We need the rigid wheel under the tyre of a small floor robot, 120,000 a year for two per robot. Measure inboard from the back face of the gearbox that drives it.

- Tyre: 64 mm across outside, from 1 to 19 mm. Its bore narrows by 1°, from 55.9 mm at the gearbox's end to 55.3 mm at the other. It must not creep round.
- Gearbox: a bearing boss, 12 mm across, sticks out along the axle to 11.7 mm. The bush inside its end spans 6.7 to 11.7 mm. Two screw heads on the back face stand out to 1.8 mm, and reach up to 25.4 mm from the axle's centre.
- Axle: a knurled steel seat, 4.5 mm in diameter and 4.7 over the crests, from 11.85 to 19 mm.
- Load: 9 N in normal running, 25 N if the robot lands on one wheel. Torque up to 0.47 N m.
- The tyre's load should fall within the bearings' length.
- Dust and hair on the floor.

The boss takes up the middle of the wheel's width, so the wheel becomes a cup that opens toward the gearbox and closes round it. The load acts at 10 mm, inside the bush's span, and the axle isn't bent by an overhang. A cup also moulds without slides; ABS is stiff enough and bonds well to a glued tyre.

Rim and floor are 2 mm thick. Inside, the rim clears the gearbox's screw heads by 0.6 mm. The rim tapers by 1° from 56 mm, for the mould and for pushing the tyre on.

The hub, 10 mm across, uses all of the axle's seat, 7.15 mm, and stops 0.15 mm short of the boss. Its bore is 4.44 mm, so the knurl bites. At 0.47 N m the shear round the seat is 470/(2π x 2.25² x 7.15) = 2 MPa.

Three ribs cross the floor through the hub, 1.4 mm thick and about 4 mm high. They carry a landing from rim to hub and stay below the boss.

CAD program (CadQuery, mm):

```python
"""Wheel. The axle lies on the z axis and the gearbox's back face at z = 0; inboard is -z."""

import cadquery as cq

DRAFT = 1
THIN = 2
TYRE_W = 18
TYRE_Z = -1
RIM_D = 56
AXLE_BOSS_Z = -11.7
AXLE_SEAT = 4.5

inner, hub_top = TYRE_Z - TYRE_W, AXLE_BOSS_Z - 0.15
floor = inner + THIN

wheel = (
    cq.Workplane("XY", origin=(0, 0, TYRE_Z))
    .circle(RIM_D / 2)
    .extrude(-TYRE_W, taper=DRAFT)
)
cavity = (
    cq.Workplane("XY", origin=(0, 0, TYRE_Z))
    .circle(RIM_D / 2 - THIN)
    .extrude(-(TYRE_W - THIN), taper=DRAFT)
)
wheel = wheel.cut(cavity)

# spokes
spoke = (
    cq.Workplane("XY", origin=(0, 0, floor))
    .rect(RIM_D - 3, 1.4)
    .extrude(hub_top - 1 - floor, taper=DRAFT)
)
for turn in (0, 60, 120):
    wheel = wheel.union(spoke.rotate((0, 0, 0), (0, 0, 1), turn))

hub = (
    cq.Workplane("XY", origin=(0, 0, floor))
    .circle(10 / 2)
    .extrude(hub_top - floor, taper=DRAFT)
)
axle_hole = (
    cq.Workplane("XY", origin=(0, 0, inner))
    .circle((AXLE_SEAT - 0.06) / 2)
    .extrude(hub_top - inner)
)
wheel = wheel.union(hub).cut(axle_hole)

result = wheel
```
